When the knuckle of a prosthetic middle finger bends, this part makes the fingertip curl with it. It couples a pin on the fixed knuckle to a pin on the tip.

- Both pins are 2 mm steel, pressed into their metal carriers, parallel, and 37.1 mm apart. The part turns on both.
- At each pin it works in a slot 1.8 mm wide, with 2.1 mm of free room round the pin's centre.
- Between the pins it swings in a channel 2.5 mm wide and 5 mm high.
- A shove of 25 N on the fingertip pushes it end to end with up to 240 N.
- Play at the pins shows up as a loose fingertip, so keep it small.
- Sweat and tap water reach it, and it gets no oil.

The yearly need is 200.

The part is a flat strut with two eyes, so I laser-cut it from 1.5 mm stainless 304 sheet. That leaves 0.3 mm of play in the 1.8 mm slots.

The eyes have a 1.9 mm radius, 0.2 mm inside the free room. Their holes are reamed to 2.03 mm, because a laser-cut hole is too rough for a joint that should not rattle.

Between the eyes the bar is 2.3 mm wide, which leaves room to swing in the 5 mm channel. At 240 N it sees 240 / (2.3 x 1.5) = 70 MPa.

Buckling matters more for a slim strut. Across its thickness I = 2.3 x 1.5³ / 12 = 0.65 mm⁴, so Euler's formula gives π² x 193,000 x 0.65 / 37.1² = 900 N. That would be 261 MPa, and annealed 304 yields at about 205 MPa, so the strut is too stocky for Euler. Johnson's formula gives 205 x (1 - 205 / (4 x 261)) = 165 MPa, so it buckles at about 570 N, 2.4 times the load.

Fillets of 1.5 mm lead from bar to eyes. Tumbling takes off the burrs that would scrape the slots.

CAD program (build123d, mm):

```python
"""Middle link."""

import math
from build123d import *

WRIST_HEIGHT = 89.8
WRIST_SLANT = 29
HAND_PITCH = 10
HAND_SKEW = 6
KNUCKLE_TRAVEL = 90
TIP_TRAVEL = 80
SHUT = 0.45  # the share of its stroke that the wrist has made to grip the phone
KNUCKLE_BEND = SHUT * KNUCKLE_TRAVEL
INDEX_BEND, THUMB_BEND = 36, 28
SLIP = 0.03
LINK_PIN_D = 2
LONG, SHORT = 38, 31  # first segments from pin to pin
FINGERS = {
    "index": ((93.4, -32.2, 6.5), -1, 0, LONG, 32),
    "middle": ((93.6, -13.4, 6.5), -1, 1.5, LONG, 35),
    "ring": ((93.2, 5.6, 4.5), 1.5, 3, LONG, 39.3),
    "little": ((91.6, 23.2, 1), 1, 1, SHORT, 36.8),
}
THUMB_PIVOT, THUMB_TURN, THUMB_OPEN = (36, -42, -34), 13, 88  # it faces the index
CRANK_A, CRANK_B, CRANK_LEAN = 3.9, 4.3, 12  # link pins from knuckle and middle joint
LINK_T = 1.5
LINK_W = 2.3
LINK_EYE_R = 1.9
ACROSS = Rot(-90, 0, 0)  # turns Z onto Y
WRIST = Location(Plane.XZ) * Pos(0, WRIST_HEIGHT, 0) * Rot(0, 0, 180 - WRIST_SLANT)
HAND = WRIST * Rot(0, -HAND_PITCH, HAND_SKEW)
KNUCKLES = {n: Pos(*f[0]) * Rot(0, 0, f[2]) * Rot(0, f[1], 0) for n, f in FINGERS.items()}
KNUCKLES["thumb"] = Pos(*THUMB_PIVOT) * Rot(0, 0, THUMB_TURN) * Rot(0, THUMB_OPEN, 0) * Rot(X=180)
DIGITS = list(KNUCKLES)
BEND = dict.fromkeys(DIGITS, KNUCKLE_BEND) | {"index": INDEX_BEND, "thumb": THUMB_BEND}
BASE = {n: HAND * KNUCKLES[n] for n in DIGITS}
FIRST = {n: BASE[n] * Rot(0, BEND[n], 0) for n in DIGITS}
TIP = {n: FIRST[n] * Pos(f[3], 0, 0) * Rot(0, f[4], 0) for n, f in FINGERS.items()}


def polar(r, angle):
    return r * math.cos(math.radians(angle)), r * math.sin(math.radians(angle))


def at(frame, x=0, y=0, z=0):
    return (frame * Pos(x, y, z)).position


def side_on(point):
    """The place of a pin that crosses a digit at (x, z)."""
    return Pos(point[0], 0, point[1]) * ACROSS


PIN_A = polar(CRANK_A, CRANK_LEAN - 90 - KNUCKLE_TRAVEL / 2)
PIN_B = polar(CRANK_B, CRANK_LEAN + 90 + TIP_TRAVEL / 2)


def link_ends(finger):
    return at(BASE[finger] * side_on(PIN_A)), at(TIP[finger] * side_on(PIN_B))


def link_length(finger):
    a, b = link_ends(finger)
    return round((b - a).length, 2)


finger = "middle"

length = link_length(finger)
with BuildPart() as bar:
    with BuildSketch() as outline:
        Rectangle(length, LINK_W, align=(Align.MIN, Align.CENTER))
        with Locations((0, 0), (length, 0)):
            Circle(LINK_EYE_R)
        fillet([v for v in outline.vertices() if abs(abs(v.Y) - LINK_W / 2) < 0.01], 1.5)
        with Locations((0, 0), (length, 0)):
            Circle((LINK_PIN_D + SLIP) / 2, mode=Mode.SUBTRACT)
    extrude(amount=LINK_T)

result = bar.part
```
